- Raises the front of a small battery when its latch is pushed, so that the wearer can take it out with one hand.
- The battery weighs about 30 g, is 64 mm long and tilts about its rear edge. Its front must come up by about 3 mm.
- The holder's floor has a pocket 1.5 mm deep, 5.4 wide and 24 long, under the battery's front half. At its rear the pocket runs on for 2.7 mm under the floor, 0.5 mm high.
- With the battery latched, nothing may stand above the floor.
- The latch frees at about 5 N, so the lift should stay below that.
- Sweat. 300 a year.

The pocket is long and shallow, which suits a leaf better than a coil. I use 301 spring strip, 0.25 mm thick and 5 wide. Its first 2.5 mm tucks under the floor, and the rest of a 6 mm foot lies flat and is bonded.

From there the leaf rises over 16 mm to a rounded crest, which lies level with the floor when the battery is in. A short tail turns down, so that no edge scrapes the battery. The leaf is formed 3 mm higher than it sits. Pressed flat it pushes with 3 × 190,000 × 0.0065 × 3 / 16³ = 2.7 N: many times the battery's 0.3 N, and about half of the latch's 5 N.

The bending stress is then about 840 MPa, which calls for hard-rolled spring strip. The blank is cut by laser and bent, which needs no stamping tool.

The model, in FreeCAD:

```python
"""Lifter, drawn as it sits, pressed flat under the latched battery.

It is formed with its crest 3 mm higher: bend the leaf up from its foot by about 15 deg, not by the 4.5 drawn here. The other bend stays as drawn.
The origin is the underside of the foot's rear end, on the pocket's bottom, 1.5 mm below the holder's floor; x runs toward the battery's front.
"""

import math
import FreeCAD as App
import Part
from FreeCAD import Vector

LIFTER_W = 5
LIFTER_FOOT = 6
LIFTER_RISE = 4.5
CONTACT_T = 0.25
CONTACT_DROP = 30
CONTACT_TAIL = 1.2
CONTACT_R = 1
CONTACT_SEAT = -1.5


def strip(path, thickness):
    """The side view of a strip, from its underside's start at the origin along +x: a path of lengths and (angle, inner radius) bends, which turn up if positive."""
    place, low, high = App.Placement(), [], []
    for step in path:
        if isinstance(step, tuple):
            angle, radius = step
            centre = Vector(0, 0, radius + thickness if angle > 0 else -radius)
            stations = [place * App.Placement(Vector(), App.Rotation(Vector(0, -1, 0), angle * k / 2), centre) for k in range(3)]
        else:
            stations = [place, place * App.Placement(Vector(step, 0, 0), App.Rotation())]
        for edges, up in ((low, 0), (high, thickness)):
            points = [station.multVec(Vector(0, 0, up)) for station in stations]
            curve = Part.Arc(*points) if len(points) == 3 else Part.LineSegment(*points)
            edges.append(curve.toShape())
        place = stations[-1]
    start = Part.makeLine(Vector(0, 0, thickness), Vector(0, 0, 0))
    end = Part.makeLine(place.Base, place.multVec(Vector(0, 0, thickness)))
    return Part.Face(Part.Wire([*low, end, *reversed(high), start]))


LIFTER_LIFT = -CONTACT_SEAT - CONTACT_T - (2 * CONTACT_R + CONTACT_T) * (1 - math.cos(math.radians(LIFTER_RISE)))
LIFTER_PATH = [LIFTER_FOOT, (LIFTER_RISE, CONTACT_R), LIFTER_LIFT / math.sin(math.radians(LIFTER_RISE)), (-LIFTER_RISE - CONTACT_DROP, CONTACT_R), CONTACT_TAIL]

# A leaf that raises the battery's front by about 3 mm when the latch is pushed
profile = strip(LIFTER_PATH, CONTACT_T).translated(Vector(0, LIFTER_W / 2, 0))
lifter = profile.extrude(Vector(0, -LIFTER_W, 0))

result = lifter
Part.show(result)
```
